Background: a hydraulic damper stands on a cross pin in the cast aluminium shin of a prosthetic leg. One insert on each side carries the pin in the casting. Distances are from the shin's centre plane.

- Casting: a reamed 18 mm bore from 26.5 to 33 mm, ending in a milled outer face.
- Pin: hardened stainless steel, 14 mm across, 63 mm long, put in from the side after the damper is in place.
- An M8 countersunk screw, with a head 17.9 mm across, closes each end of the pin.
- Damper eye: 12 mm wide. It must stay central within 0.2 mm while it rocks through 12 degrees.
- Load: 3.6 kN a side, square to the pin, reversing little.
- A cover leaves room out to 38 mm.
- Mud and sea water.
- Quantity: 2,000 a year.

The insert has two jobs: to spread the pin's load in the casting, and to keep the eye central. One turned sleeve does both.

It is 17.92 mm across, which leaves 0.04 mm all round in the 18 mm bore for retaining compound, and holds the pin in a reamed 14 mm hole. The compound sets with a greased 14 mm pin through both inserts, so that their holes line up. On the casting, 3,620 N over 18 × 6.5 mm is 31 MPa on average. Inward it runs on to 6.1 mm from the centre plane, which leaves the eye 0.1 mm on each side without loose spacers.

A flange 22 mm across and 1.5 mm thick seats on the milled face and sets that gap. The outer end is countersunk to 18 mm for the screw's head. Bore and outside are turned in one chucking, so they are concentric, and the countersink in a second. 7075 carries the load in a 2 mm wall and suits the aluminium around it in salt water, but not the stainless pin inside it: left bare, it would corrode there and seize the pin. So it is hard-anodised all over, 0.025 mm thick, and the pin goes in with waterproof grease. Half of the coating grows outward, so the outside is turned 0.025 mm under its 17.92 mm and the hole reamed 0.025 mm over its 14 mm. The coating doesn't start the retaining compound's cure, so an activator goes on first.

The model, in build123d:

```python
"""Pivot insert."""

import math
from build123d import *

def barrel(d, z0, z1, edge=0.3):
    """The profile of a plain round with both ends chamfered."""
    return [(d / 2 - edge, z0), (d / 2, z0 + abs(edge)), (d / 2, z1 - abs(edge)), (d / 2 - edge, z1)]


EYE_W = 12
PIVOT_D = 14
PIVOT_SINK = 18
PIVOT_HALF = 33
PIVOT_INSERT_D = 18
PIVOT_FLANGE = 1.5
PIVOT_FACE, PIVOT_TIP = PIVOT_HALF + PIVOT_FLANGE, EYE_W / 2 + 0.1
# hard-anodised all over, 0.025 thick: both profiles are the sizes after coating
PIVOT_INSERT_OUTSIDE = [*barrel(PIVOT_INSERT_D - 0.08, PIVOT_TIP, PIVOT_HALF, 0.6)[:2], (PIVOT_INSERT_D / 2 - 0.04, PIVOT_HALF), (11, PIVOT_HALF), (11, PIVOT_FACE - 0.5), (10.5, PIVOT_FACE)]
PIVOT_INSERT_INSIDE = [(PIVOT_D / 2, PIVOT_TIP), (PIVOT_D / 2, PIVOT_FACE - (PIVOT_SINK - PIVOT_D) / 2), (PIVOT_SINK / 2, PIVOT_FACE)]


def ring(points, plane=Plane.XY):
    """The closed wire through corners (u, v) or (u, v, radius)."""
    spots, runs = [Vector(p[0], p[1]) for p in points], []
    for k, (p, here) in enumerate(zip(points, spots)):
        if len(p) < 3:
            runs.append([here])
            continue
        a, b = (spots[k - 1] - here).normalized(), (spots[(k + 1) % len(spots)] - here).normalized()
        half = math.acos(a.dot(b)) / 2
        runs.append([here + a * (p[2] / math.tan(half)), here + (a + b).normalized() * (p[2] / math.sin(half) - p[2]), here + b * (p[2] / math.tan(half))])
    edges = []
    for run, after in zip(runs, runs[1:] + runs[:1]):
        if len(run) == 3:
            edges.append(Edge.make_three_point_arc(*run))
        if (after[0] - run[-1]).length > 1e-6:
            edges.append(Edge.make_line(run[-1], after[0]))
    return plane * Wire(edges)


def outline(points, plane=Plane.XY):
    return Face(ring(points, plane))


def lathe_section(outside, inside=None):
    """Half the section of a turned piece; both profiles run upward."""
    inside = inside or [(0, outside[0][1]), (0, outside[-1][1])]
    return outline(list(dict.fromkeys([*outside, *inside[::-1]])), Plane.XZ)


def groove_section(z, width, root):
    return outline([(root / 2, z), (root / 2 + 6, z), (root / 2 + 6, z + width), (root / 2, z + width)], Plane.XZ)


def drill(holes):
    """Cuts holes, with their drill points, threads and countersinks, from the part that is being built."""
    for h in holes:
        r, mouth = h["d"] / 2, h.get("tap", h["d"]) / 2
        sink = h.get("countersink", 0) / 2
        wall = [(sink, -0.5), (sink, 0), (mouth, sink - mouth)] if sink else [(mouth, 0)]
        if "tap" in h:
            wall += [(mouth, h["tap_depth"]), (r, h["tap_depth"])]
        wall += [(r, h["depth"]), (0, h["depth"] + r / math.tan(math.radians(59)))]
        add(Plane(h["at"], z_dir=h["along"]) * Solid.revolve(lathe_section(wall), 360, Axis.Z), mode=Mode.SUBTRACT)


outside = PIVOT_INSERT_OUTSIDE
inside = PIVOT_INSERT_INSIDE
grooves = ()
holes = ()

with BuildPart() as piece:
    revolve(lathe_section(outside, inside), Axis.Z)
    for groove in grooves:
        revolve(groove_section(*groove), Axis.Z, mode=Mode.SUBTRACT)
    drill(holes)

result = piece.part
```
